Job: the upper shell of a drone's motor pod, which holds the motor on the arm. Datum: rotor axis, z = 0 on the arm's axis, x outward.
- Arm: a 30 mm carbon tube ending at x = -41, with a 4 mm hole in its top at x = -60 for setting the rotor upright. A separate cap clamps it from below with M3 screws at x = -80 and -68, y = ±21. The board's supply and signal leads come out of the tube's end through a rubber plug, whose tapered nose seals in a 26 mm bore.
- Motor carrier: 26 mm spigot, 44 mm foot at z = 21, four M3 on a 33 mm circle at 45°. The 70 mm bell turns from z = 22 up. Three phase leads come down at x = -26.
- Cover: meets it at z = 0, M3 at (39.7, ±14) and (-32.5, ±23).
- Inside: a 68 mm round board, parts up to z = 11; a lamp lens, 27 x 11.5 mm, faces out at x = 48.

117 N lift, 3 N m torque, spray. 30,000 a year.

Thrust, torque and heat all pass through this shell, and 30,000 a year pays for a die, so it is cast in A380 with 2.5 mm walls and 2.5° of draft.

The round tub is 76 mm across and clears the 68 mm board. Its deck is 3 mm thick and ends at z = 21, which leaves 1 mm under the turning bell. Only the 26 mm seat must be true to the rotor, so that is bored on the mill; the screw holes are drilled.

The upper half of the tube clamp is cast on, 45 mm long. Over the cap, as far as x = -59, its face stands 0.6 mm above the tube's centre line, so the cap can pull tight on the tube before the metal meets; the rest lies at z = 0 and meets the cover. A spine on top gives depth for a tapped hole at x = -60; its screw enters the tube and sets the rotor upright.

An 11 mm hole passes the phase leads through a grommet. The nose has the lens window, with screw posts behind it. Paint protects the casting from spray.

The model, in FreeCAD:

```python
"""Pod housing."""

import math
import FreeCAD as App
import Part
from FreeCAD import Vector

SIDES = (1, -1)
DIE_DRAFT = 2.5
M3_CLEAR = 3.4
TUBE_D = 30
POD_R = 38
POD_WALL = 2.5
DECK = 21
DECK_UNDER = 18
NOSE_X, NOSE_TIP_HALF, NOSE_ROOT_HALF, NOSE_TOP = 48, 21, 28, 13
CLAMP_END, CLAMP_SEAM, TUBE_STOP, CLAMP_GAP, EAR_HIGH = -86, -59, -41, 0.6, 8
POD_INLET = 26
CLAMP_SCREWS = [(x, s * 21) for x in (-80, -68) for s in SIDES]
CLAMP_RIBS, CLAMP_RIB_PITCH, SPINE_HALF, SPINE_TOP, TUBE_SCREW = 9, 4.6, 7, 20, (-60, 0)  # the screw in the spine enters a hole in the tube, and so sets the rotor upright
NOSE_SCREWS, NECK_SCREWS = [(39.7, s * 14) for s in SIDES], [(-32.5, s * 23) for s in SIDES]
POD_SCREWS = NOSE_SCREWS + NECK_SCREWS
LENS_HALF, LENS_LOW, LENS_HIGH = 13.5, -4.5, 7
PHASE_HOLE, PHASE_HOLE_D = (-26, 0), 11
PILOT_D = 26
CARRIER_PCD = 33

X_AXIS, Y_AXIS, Z_AXIS = Vector(1, 0, 0), Vector(0, 1, 0), Vector(0, 0, 1)
DOWN = Vector(0, 0, -1)


def turn(point, degrees):
    c, s = math.cos(math.radians(degrees)), math.sin(math.radians(degrees))
    return point[0] * c - point[1] * s, point[0] * s + point[1] * c


def rect(x0, x1, y0, y1):
    return [(x0, y0), (x1, y0), (x1, y1), (x0, y1)]


def corners(points):
    """Each corner of an anticlockwise polygon, with the outward normals of the sides before and after it."""
    out = []
    for a, b, c in zip(points[-1:] + points[:-1], points, points[1:] + points[:1]):
        n, m = [Vector(q[1] - p[1], p[0] - q[0], 0).normalize() for p, q in ((a, b), (b, c))]
        out.append((Vector(b[0], b[1], 0), n, m))
    return out


def grown(points, by):
    """An anticlockwise polygon with every side moved outward."""
    out = []
    for b, n, m in corners(points):
        p = b + (n + m) * (by / (1 + n.dot(m)))
        out.append((p.x, p.y))
    return out


def rounded(points, r, inset, z):
    """A wire at height z: the polygon with corners of radius r, then moved inward by inset."""
    arcs = []
    for b, n, m in corners(points):
        way = 1 if n.cross(m).z > 0 else -1
        centre = b - (n + m) * (way * r / (1 + n.dot(m))) + Vector(0, 0, z)
        reach = way * r - inset
        arcs.append([centre + v * reach for v in (n, (n + m).normalize(), m)])
    edges = []
    for arc, following in zip(arcs, arcs[1:] + arcs[:1]):
        edges.append(Part.Arc(*arc).toShape())
        edges.append(Part.LineSegment(arc[2], following[0]).toShape())
    return Part.Wire(edges)


def prism(outline, z0, z1, draft, r):
    """An outline with corners of radius r, extruded from z0 to z1 and narrowing by the draft on the way."""
    inset = (z1 - z0) * math.tan(math.radians(draft))
    return Part.makeLoft([rounded(outline, r, 0, z0), rounded(outline, r, inset, z1)], True, True)


def box(x0, x1, y0, y1, z0, z1):
    return Part.makeBox(x1 - x0, y1 - y0, z1 - z0, Vector(x0, y0, z0))


def post(at, z0, z1, d, draft=0):
    """An upright boss or hole, d across at z0."""
    base, run, high = Vector(at[0], at[1], z0), Vector(0, 0, z1 - z0), abs(z1 - z0)
    if not draft:
        return Part.makeCylinder(d / 2, high, base, run)
    return Part.makeCone(d / 2, d / 2 - high * math.tan(math.radians(draft)), high, base, run)


def turned(profile, axis=Z_AXIS, out=Y_AXIS):
    """A profile of (diameter, height), drawn on the out side of the axis and revolved about it."""
    points = [out * (d / 2) + axis * z for d, z in profile]
    solid = Part.Face(Part.makePolygon(points + points[:1])).revolve(Vector(0, 0, 0), axis, 360)
    if solid.Volume < 0:
        solid.reverse()
    return solid


def drilled_hole(at, d, deep):
    """A blind hole of that full depth, up from z = 0, with the drill's point."""
    return turned([(0, -1), (d, -1), (d, deep), (0, deep + 0.3 * d)]).translated(Vector(at[0], at[1], 0))


NOSE = [(18, -NOSE_ROOT_HALF), (NOSE_X, -NOSE_TIP_HALF), (NOSE_X, NOSE_TIP_HALF), (18, NOSE_ROOT_HALF)]
NECK = [(CLAMP_END + 1.5, -25.5), (-63, -25.5), (-56, -21), (-42, -21), (-25, -27.5), (-25, 27.5), (-42, 21), (-56, 21), (-63, 25.5), (CLAMP_END + 1.5, 25.5)]


def clamp_half():
    """Half of the ribbed tube clamp, above z = 0."""
    d = TUBE_D + 2 * POD_WALL
    ribs = [p for x in (CLAMP_END + 5 + k * CLAMP_RIB_PITCH for k in range(CLAMP_RIBS)) for p in ((d, x - 1.3), (d + 4, x - 0.7), (d + 4, x + 0.7), (d, x + 1.3))]
    pipe = turned([(0, CLAMP_END - 1), (d, CLAMP_END + 0.8), *ribs, (d, -30), (0, -28)], X_AXIS, DOWN)
    pipe = pipe.cut(box(-100, 0, -40, 40, -40, 0))
    ears = [post(p, 0, EAR_HIGH, 7.6, DIE_DRAFT) for p in CLAMP_SCREWS]
    return pipe.multiFuse([prism(NECK, 0, 3.5, 3, 3)] + ears).removeSplitter()


def pod_ways():
    """What both halves leave open: the tube's seat and the slit beside it, the way of the leads, and the lamp's window."""
    seat = turned([(0, CLAMP_END - 3), (TUBE_D + 1.6, CLAMP_END - 3), (TUBE_D + 1.6, CLAMP_END), (TUBE_D, CLAMP_END + 1.2), (TUBE_D, TUBE_STOP), (POD_INLET, TUBE_STOP + 0.3), (POD_INLET, -32.8), (0, -31.5)], X_AXIS, DOWN)
    slit = box(CLAMP_END - 3, CLAMP_SEAM + 0.4, -40, 40, -CLAMP_GAP, CLAMP_GAP)
    lens = [(-LENS_HALF - 0.5, 0), (-LENS_HALF - 0.1, LENS_LOW - 0.1), (LENS_HALF + 0.1, LENS_LOW - 0.1), (LENS_HALF + 0.5, 0), (LENS_HALF + 0.1, LENS_HIGH + 0.1), (-LENS_HALF - 0.1, LENS_HIGH + 0.1)]
    outline = Part.makePolygon([Vector(NOSE_X - 4, y, z) for y, z in lens + lens[:1]])
    return [seat, slit, Part.Face(outline).extrude(Vector(7, 0, 0))]


def pod_tub(end, nose_end, less=0.0):
    """The round base and the lamp's nose from z = 0, smaller all round by less."""
    d = 2 * (POD_R - less)
    edge = 2.5 - less / 2
    top = d - 2 * (end - edge) * math.tan(math.radians(DIE_DRAFT))
    return [turned([(0, 0), (d, 0), (top, end - edge), (top - 2 * edge, end), (0, end)]), prism(grown(NOSE, -less), 0, nose_end, DIE_DRAFT, 4.5 - less)]


CARRIER_SCREWS = [turn((CARRIER_PCD / 2, 0), a) for a in (45, 135, 225, 315)]

base, nose = pod_tub(DECK, NOSE_TOP)
spine = prism(rect(CLAMP_END + 2.5, 3 - POD_R, -SPINE_HALF, SPINE_HALF), TUBE_D / 2 - 1, SPINE_TOP, DIE_DRAFT, 2)
part = base.multiFuse([nose, clamp_half(), spine] + [post(p, 0, NOSE_TOP - 1, 8, DIE_DRAFT) for p in NECK_SCREWS]).removeSplitter()
part = part.cut(pod_tub(DECK_UNDER, NOSE_TOP - POD_WALL, POD_WALL))
part = part.multiFuse([post(p, NOSE_TOP - 1, 0, 7.6, DIE_DRAFT) for p in NOSE_SCREWS]).removeSplitter()
for way in pod_ways():
    part = part.cut(way)
part = part.cut([post(PHASE_HOLE, DECK_UNDER - 1, DECK + 1, PHASE_HOLE_D, 5), post((0, 0), DECK_UNDER - 1, DECK + 1, PILOT_D)])
part = part.cut([post(p, -1, DECK + 1, M3_CLEAR) for p in CLAMP_SCREWS + CARRIER_SCREWS] + [drilled_hole(p, 3, 9) for p in POD_SCREWS] + [post(TUBE_SCREW, 0, SPINE_TOP, 4)])

result = part.removeSplitter()
Part.show(result)
```
